For a class on puppet building, a right foot is supplied unassembled: creased, but open enough to show its outline. Folded up, it becomes a hollow foot round a straw.

Datum for the folded state: the ankle pin's x position on the foot straw's axis; x to the toe, z up.
- Foot straw: 6.2 mm in diameter, from x = -7.5 to 50.5. It rolls in the ankle piece at about 11 mN m, and must not turn in the foot before that.
- Heel cross straw: 6.2 mm, at x = 11, z = -9.3.
- Toe cross straw: 7.2 mm, at x = 54, z = -5.3.
- The ankle piece round the foot straw reaches x = 7.5 and is 10.2 mm wide.
- A student must be able to tell the outer side.
- White, no adhesive; 50 a year.

The foot straw needs two seats, so both ends of the crown have a tab that folds down across it. Each has a 5.5 mm hole, 0.7 mm tight on the straw, and together they keep it straight. Whether they hold it against 11 mN m is to be tested. The heel straw gets the same hole size. The thicker toe straw gets a 6.35 mm punched one.

I cut the blank from 2 mm white EVA foam and curl it over a warm form. It is supplied partly open: the walls keep 38 degrees, the heel tab 15, and the toe tab lies flat. The student closes all of them to 90.

Folded, the foot is 59 mm long and tapers from 19 to 16 mm in width. That gives 15 mm inside at the heel for the 10.2 mm ankle piece. The walls are about 28 mm deep at the heel and 18 at the toe, so the sole slopes against the crown. A small slot and a dot are cut in the outer wall only, which marks the side.

The model, in build123d:

```python
"""Foot blank, partly open.

Once it is folded, x = 0 is at the heel straw, 11 mm ahead of the brief's datum, and z = 0 is the crown's outer face, 6.2 mm above the foot straw's axis.
"""

from dataclasses import dataclass
from math import cos, radians, tan
from build123d import *

FOAM = 2  # closed-cell EVA craft foam
PIN_HOLE = 6.35
DOT_HOLE = 1.6
SLIT = 1.5  # knife slits are opened to this width
WHITE_HOLE = 5.5  # holes that hold white straws are cut under the punch's size so that they grip
BONE_DEPTH = 6.2
FOLD_R = 2  # inside radius of a tab's fold
TAB_OUT = FOLD_R + FOAM  # from a tab's root to its outer face
TAB_DEPTH, RELIEF_R = 14, 0.6
HEEL_PIN, TOE_PIN = (0, 15.5), (43, 11.5)
FOOT_WIDE, FOOT_R, FOOT_CROWN_X = (19, 16), 4, (11, 35)
LEG_TAB = 12
SPRUNG = dict(thigh=(60, 39), shin=(15, 48), foot=(15, 0, 38))  # the angles that the right leg's creases keep: tabs, then walls


@dataclass(frozen=True)
class Bend:
    """The foam left of the line from start to end curls down through an angle, round an inside radius."""

    start: tuple
    end: tuple
    angle: float
    radius: float

    @property
    def k(self):
        return k_factor(self.radius)

    @property
    def allowance(self):
        return allowance(self.angle, self.radius)

    @property
    def frame(self):
        return Plane(self.start, x_dir=Vector(self.end) - Vector(self.start), z_dir=(0, 0, 1)).location

    def mirrored(self):
        return Bend((self.end[0], -self.end[1]), (self.start[0], -self.start[1]), self.angle, self.radius)

    def opened(self, angle):
        """The same crease, sprung back to a smaller angle."""
        return Bend(self.start, self.end, angle, round(self.allowance / radians(angle) - FOAM / 2, 1))


@dataclass(frozen=True)
class Pattern:
    """A flat blank and its bends. The outer face round base stays flat, on the plane at."""

    blank: Face
    bends: tuple = ()
    base: tuple = (0, 0)
    at: Plane = Plane.XY


def k_factor(radius):
    return 0.38 if radius <= FOAM else 0.43 if radius <= 3 * FOAM else 0.5


def allowance(angle, radius):
    return radians(angle) * (radius + k_factor(radius) * FOAM)


def both_sides(*bends):
    return (*bends, *(bend.mirrored() for bend in bends))


def strip(x0, x1, y0, y1):
    return Face(Wire.make_polygon([(x0, y0), (x1, y0), (x1, y1), (x0, y1)]))


def curled(zone, bend):
    """The part of a blank that lies in a bend, in the bend's frame; its cut edges stay square to the sheet."""
    box, outer, neutral = zone.bounding_box(), bend.radius + FOAM, bend.allowance / radians(bend.angle)
    axis = Axis((0, 0, -outer), (-1, 0, 0))
    if abs(zone.area - box.size.X * bend.allowance) < 1e-4:
        return Solid.revolve(Plane.XZ * strip(box.min.X, box.max.X, -FOAM, 0), bend.angle, axis)

    def seen_from_axis(wire, height):
        def spot(p):
            return Vector(p.X, height * tan((p.Y - bend.allowance / 2) / neutral), height - outer)

        def edge(e):
            way = e % 0
            if e.geom_type == GeomType.LINE and min(abs(way.X), abs(way.Y)) < 1e-6:
                return Edge.make_line(spot(e @ 0), spot(e @ 1))
            return Edge.make_spline([spot(e @ (k / 16)) for k in range(16 + (not e.is_closed))], periodic=e.is_closed)

        return Wire([edge(e) for e in wire.edges()])

    def wedge(wire):
        heights = (bend.radius * cos(radians(bend.angle / 2)) / 2, outer + 1)
        return Solid.make_loft([seen_from_axis(wire, h) for h in heights], ruled=True)

    tube = Solid.revolve(Plane.XZ * strip(box.min.X - 1, box.max.X + 1, -FOAM, 0), bend.angle + 20, axis).rotate(axis, -bend.angle / 2 - 10)
    solid = tube & wedge(zone.outer_wire())
    for hole in zone.inner_wires():
        solid -= wedge(hole)
    return solid.solid().rotate(axis, bend.angle / 2)


def folded(pattern):
    """The blank with its bends made, in the order listed."""
    panels, solids = [(pattern.blank, pattern.at.location)], []
    for bend in pattern.bends:
        frame, outer = bend.frame, bend.radius + FOAM
        band = frame * strip(0, (Vector(bend.end) - Vector(bend.start)).length, 0, bend.allowance)
        beyond = frame * Pos(0, 0, -outer) * Rot(-bend.angle, 0, 0) * Pos(0, -bend.allowance, outer) * frame.inverse()
        face, place = panels.pop(max(range(len(panels)), key=lambda k: sum(f.area for f in panels[k][0].intersect(band) or [])))
        solids += [place * frame * curled(frame.inverse() * zone, bend) for zone in face.intersect(band).faces()]
        for rest in (face - band).faces():
            flap = (frame.inverse() * rest).bounding_box().min.Y > 1e-3
            panels.append((rest, place * beyond if flap else place))
    solids += [place * Solid.extrude(face, (0, 0, -FOAM)) for face, place in panels]
    return solids[0].fuse(*solids[1:], tol=1e-4) if solids[1:] else solids[0]


@dataclass(frozen=True)
class Channel:
    """A U with its crown on z = 0, as wide outside as widths at x = 0 and x = length."""

    widths: tuple
    length: float
    outer_r: float

    def wide(self, x):
        return self.widths[0] + (self.widths[1] - self.widths[0]) * x / self.length

    def land(self, x):
        """Half the flat of the crown."""
        return self.wide(x) / 2 - self.outer_r

    def flat(self, x, depth):
        """Where a point of the +y wall lies in the blank."""
        slope = self.land(1) - self.land(0)
        along = Vector(1, slope).normalized()
        across = Vector(-along.Y, along.X)
        run = (x - across.X * (self.outer_r - FOAM / 2)) / along.X
        spot = Vector(0, self.land(0)) + along * run + across * (allowance(90, self.outer_r - FOAM) + depth - self.outer_r)
        return spot.X, spot.Y

    def ear(self, x, radius=0):
        """A point on the top edge of an ear, which is cut clear of the crown's bend."""
        return (*self.flat(x, self.outer_r + 0.2), radius)

    def walls(self, x0, x1):
        return both_sides(Bend((x0, self.land(x0)), (x1, self.land(x1)), 90, self.outer_r - FOAM))


def outline(*corners):
    """A blank that is symmetric about x, from its corners (x, y) or (x, y, radius) on the +y side."""
    corners = [*corners, *((c[0], -c[1], *c[2:]) for c in reversed(corners) if c[1])]
    with BuildSketch() as sketch:
        Polygon(*(c[:2] for c in corners), align=None)
        for x, y, radius in (c for c in corners if any(c[2:])):
            fillet(sketch.vertices().sort_by_distance((x, y, 0))[0], radius)
    face = sketch.face()
    return face if face.normal_at().Z > 0 else -face


def pairs(*spots):
    return [(x, side * y) for x, y in spots for side in (1, -1)]


def tab_reach(depth):
    """From a tab's root to what lies at that depth once it is folded."""
    return allowance(90, FOLD_R) + depth - TAB_OUT


def tab_corners(channel, root, way, wide, depth=TAB_DEPTH):
    """From a tab's tip to the foot of the ear beside it. Its root is as wide as the flat of the crown, with round reliefs."""
    tip, neck, relief = root + way * tab_reach(depth), channel.land(root) - 0.1, root - way * SLIT / 2
    return [(tip, wide / 2, 1), (root + way * 3, wide / 2), (root + way * SLIT / 2, neck), (relief, neck, RELIEF_R), channel.ear(relief)]


def tab_hole(root, way):
    return root + way * tab_reach(BONE_DEPTH), 0


def tab_bend(root, way, wide, angle=90):
    half = wide / 2 + 0.2
    return Bend((root, way * half), (root, -way * half), angle, FOLD_R)


FOOT = Channel(FOOT_WIDE, TOE_PIN[0], FOOT_R)
FOOT_EDGE = ((-7.5, 19, 8), (-10, 34.5, 1), (48.5, 22, 2), (49, 14, 2))
FOOT_SLOT, FOOT_DOT, FOOT_SLOT_LONG = (14, 22), (21, 22), 6  # in the outer wall only


def foot_vents(side):
    with BuildSketch() as vents:
        with Locations((FOOT_SLOT[0], side * FOOT_SLOT[1])):
            Rectangle(SLIT, FOOT_SLOT_LONG)
        with Locations((FOOT_DOT[0], side * FOOT_DOT[1])):
            Circle(DOT_HOLE / 2)
    return vents.sketch


def foot_pattern(outer=1):
    """The right foot is the left one's blank turned over."""
    heel, toe = FOOT_CROWN_X
    with BuildSketch() as blank:
        add(outline(*tab_corners(FOOT, heel, -1, LEG_TAB + 2), FOOT.ear(-2, 8), *FOOT_EDGE, FOOT.ear(46, 2), *tab_corners(FOOT, toe, 1, LEG_TAB - 0.5)[::-1]))
        with Locations(pairs(FOOT.flat(*TOE_PIN))):
            Circle(PIN_HOLE / 2, mode=Mode.SUBTRACT)
        with Locations(*pairs(FOOT.flat(*HEEL_PIN)), tab_hole(heel, -1), tab_hole(toe, 1)):
            Circle(WHITE_HOLE / 2, mode=Mode.SUBTRACT)
        add(foot_vents(outer), mode=Mode.SUBTRACT)
    return Pattern(blank.face(), (tab_bend(heel, -1, LEG_TAB + 2), tab_bend(toe, 1, LEG_TAB - 0.5), *FOOT.walls(heel, toe)), (23, 0))


def sprung(pattern, *angles):
    """A shell whose tabs and two walls have opened to these angles; closed again, it is the shell."""
    bends = tuple(bend.opened(angle) for bend, angle in zip(pattern.bends, (*angles, angles[-1])) if angle)
    return Pattern(pattern.blank, bends, pattern.base)


def foot_blank_pattern():
    return sprung(foot_pattern(-1), *SPRUNG["foot"])


def across(link, x, depth, y=0):
    """A straw that crosses a link."""
    return link * Pos(x, y, -depth) * Rot(90, 0, 0)


def spot(link, *point):
    return (link * Pos(*point)).position


with BuildPart() as shell:
    add(folded(foot_blank_pattern()))

result = shell.part
```
